The head of a glass lifter swings 90° each way by hand about an upright 25 mm pin, and this piece is the fixed bearing for that pin. It joins a 40 mm thick steel knuckle whose nose stands 25 mm behind the pin's axis, and fits between two fork arms 100.5 mm apart with a 2 mm thrust washer at each end; the pane's 380 kg hang 394 mm ahead of the pin, and an index plate will be cut to fit round the upper end. The bearing must run without regular greasing outdoors, and 300 are needed a year.

The pane's weight tips the fork with 3.73 kN × 0.394 m = 1.47 kN m, and the bearing has to resist it as a pair of side forces. So I use the full 96 mm between the washers and put a 25 mm long lined bush at each end. Their middles are 71 mm apart, which makes 21 kN on each, or 33 MPa on its projected area.

The bushes ask for a 28 mm seat. In 50 mm square bar this leaves 11 mm of wall at the thinnest place, puts the rear face right on the knuckle's nose, and offers flat sides to weld to and to fit the index plate round.

S355 bar is sawn 2 mm too long and welded first. Its ends are then milled flat and square to 96 mm, because the thrust washers bear on them and a sawn face would wear them and eat into the fork's 0.5 mm of end play. The seat is drilled and bored last, straight through and square to the upper end, so that both bushes are in line and both washers lie flat in spite of the weld's pull. A 1 mm chamfer at each end leads them in.

The model, in build123d:

```python
"""Swing block."""

from build123d import *

Z = Vector(0, 0, 1)
CUT = Mode.SUBTRACT
SWING_D = 25
SWING_BLOCK = 50
SWING_BLOCK_H = 96


def point(place, *local):
    return tuple((place * Pos(*local)).position)


def way(place, direction):
    return tuple((place * Pos(direction)).position - place.position)


def outline(*corners):
    """A face through corners (u, v) or (u, v, radius)."""
    area = sum(a[0] * b[1] - b[0] * a[1] for a, b in zip(corners, corners[1:] + corners[:1]))
    corners = corners if area > 0 else corners[::-1]
    with BuildSketch() as sketch:
        Polygon(*[c[:2] for c in corners], align=None)
        for c in corners:
            if len(c) > 2 and c[2]:
                fillet(sketch.vertices().sort_by_distance((c[0], c[1], 0))[0], c[2])
    return sketch.sketch


def oblong(u0, u1, v0, v1, radius=0):
    return outline((u0, v0, radius), (u1, v0, radius), (u1, v1, radius), (u0, v1, radius))


def raise_(sketch, low, high, place=Location(), mode=Mode.ADD):
    """Extrudes a sketch between two heights of its place."""
    extrude(place * Pos(0, 0, low) * sketch, high - low, dir=way(place, Z), mode=mode)


def turn(*profile, place=Location(), mode=Mode.ADD):
    """Revolves (radius, z) corners about the z of a place."""
    revolve(place * Rot(90, 0, 0) * outline(*profile), Axis(point(place, 0, 0, 0), way(place, Z)), mode=mode)


def block(x0, x1, y0, y1, z0, z1, radius=0, mode=Mode.ADD):
    raise_(oblong(x0, x1, y0, y1, radius), z0, z1, mode=mode)


half, top, seat = SWING_BLOCK / 2, SWING_BLOCK_H / 2, (SWING_D + 3) / 2
with BuildPart() as bearing:
    block(-half, half, -half, half, -top, top)
    turn((0, -top), (seat + 1, -top), (seat, 1 - top), (seat, top - 1), (seat + 1, top), (0, top), mode=CUT)

result = bearing.part
```
